We need the piece that joins the last reducer of a welding robot to its tool; 600 a year.

Tool side: ISO 9409-1-40-4-M6, so a 50 mm outside, a 25 mm centring bore, four M6 on a 40 mm circle and a 6 mm pin hole on that circle. Leave at least 6 mm of free depth in the bore for the tool's pilot.

Reducer side, measured from its axis: a 10 mm centring hole 3 deep, six M3 threads 7.5 deep on an 18 mm circle, and two 4 mm pin holes 6 deep at 16 mm radius, opposite each other and each midway between two of the threads.

The drive peaks at 18 N m, and the tool weighs up to 5 kg. Every millimetre of length adds to the bending axis's load. To set zero, a 4 mm blade gauge laid along the wrist must find this piece's rim, 90° round from the tool's pin.

The two bolt patterns nest. The M3 screws fit inside the 25 mm bore, so one disc 14 mm thick serves both sides. The bore is 9.5 deep. The M3 heads take 3 of that and leave 6.5 for the tool's pilot, with a 4.5 mm web under the heads.

Six M3 at about 4 kN, with friction of 0.08 at 9 mm radius, hold 17 N m. That is just short of the 18 N m peak, so a 4 mm diamond dowel at 16 mm radius takes the torque: 18 / 0.016 = 1,125 N, or about 150 MPa in shear on the 7.5 mm² of its slimmed half. A 10 mm spigot, 2 long, does the centring.

I turn it from 42CrMo4, with the outside, face and bore in one chucking so that they run true to each other. The M6 threads go right through, which gives them the full 14 mm. A 4 mm groove in the rim, open toward the reducer, takes the blade gauge.

The model, in CadQuery:

```python
"""Tool flange."""

import cadquery as cq

FLANGE_X = 80
GAUGE_W = 4  # the grooves in which a blade gauge sets the zero of a wrist axis
CLEAR = {3: 3.4, 4: 4.5, 5: 5.5, 6: 6.6, 8: 9, 10: 11, 16: 18}
A6_OUT = 66
A6_OUT_R = 9
TOOL_D, TOOL_BORE, TOOL_BORE_DEPTH, TOOL_R, TOOL_SPIGOT = 50, 25, 9.5, 20, 10  # ISO 9409-1-40-4-M6
DRIVE_PIN_R, DOWEL_L = 16, 12  # a diamond dowel beside the pilot carries the torque of A6
EDGE = 0.4

TOOL_T = FLANGE_X - A6_OUT
spigot_r = (TOOL_SPIGOT - 0.02) / 2
TOOL_FLANGE = [
    (0, -TOOL_T - 2),
    (spigot_r - EDGE, -TOOL_T - 2),
    (spigot_r, -TOOL_T - 2 + EDGE),
    (spigot_r, -TOOL_T),
    (TOOL_D / 2 - EDGE, -TOOL_T),
    (TOOL_D / 2, -TOOL_T + EDGE),
    (TOOL_D / 2, -EDGE),
    (TOOL_D / 2 - EDGE, 0),
    (TOOL_BORE / 2 + EDGE, 0),
    (TOOL_BORE / 2, -EDGE),
    (TOOL_BORE / 2, -TOOL_BORE_DEPTH),
    (0, -TOOL_BORE_DEPTH),
]

# tool threads
tool_threads = cq.Workplane("XY").polarArray(TOOL_R, 45, 360, 4).circle(6 / 2).extrude(-TOOL_T)

# A6 output screws
out6_holes = (
    cq.Workplane("XY", origin=(0, 0, -TOOL_BORE_DEPTH))
    .polarArray(A6_OUT_R, 0, 360, 6)
    .circle(CLEAR[3] / 2)
    .extrude(-(TOOL_T - TOOL_BORE_DEPTH))
)

# pin hole
pin_hole = cq.Workplane("XY", origin=(TOOL_R, 0, 0)).circle(6 / 2).extrude(-7)

# dowel hole, from below
drive_pin_hole = (
    cq.Workplane("XY", origin=(0, -DRIVE_PIN_R, -TOOL_T))
    .circle(4 / 2)
    .extrude(DOWEL_L / 2 + 0.5)
)

# A6 gauge groove
gauge_groove = (
    cq.Workplane("XZ", origin=(0, TOOL_D / 2, -TOOL_T + 2))
    .slot2D(14, GAUGE_W, 90)
    .extrude(2)
)

result = (
    cq.Workplane("XZ")
    .polyline(TOOL_FLANGE)
    .close()
    .revolve(360, (0, 0, 0), (0, 1, 0))
    .cut(tool_threads)
    .cut(out6_holes)
    .cut(pin_hole)
    .cut(drive_pin_hole)
    .cut(gauge_groove)
)
```
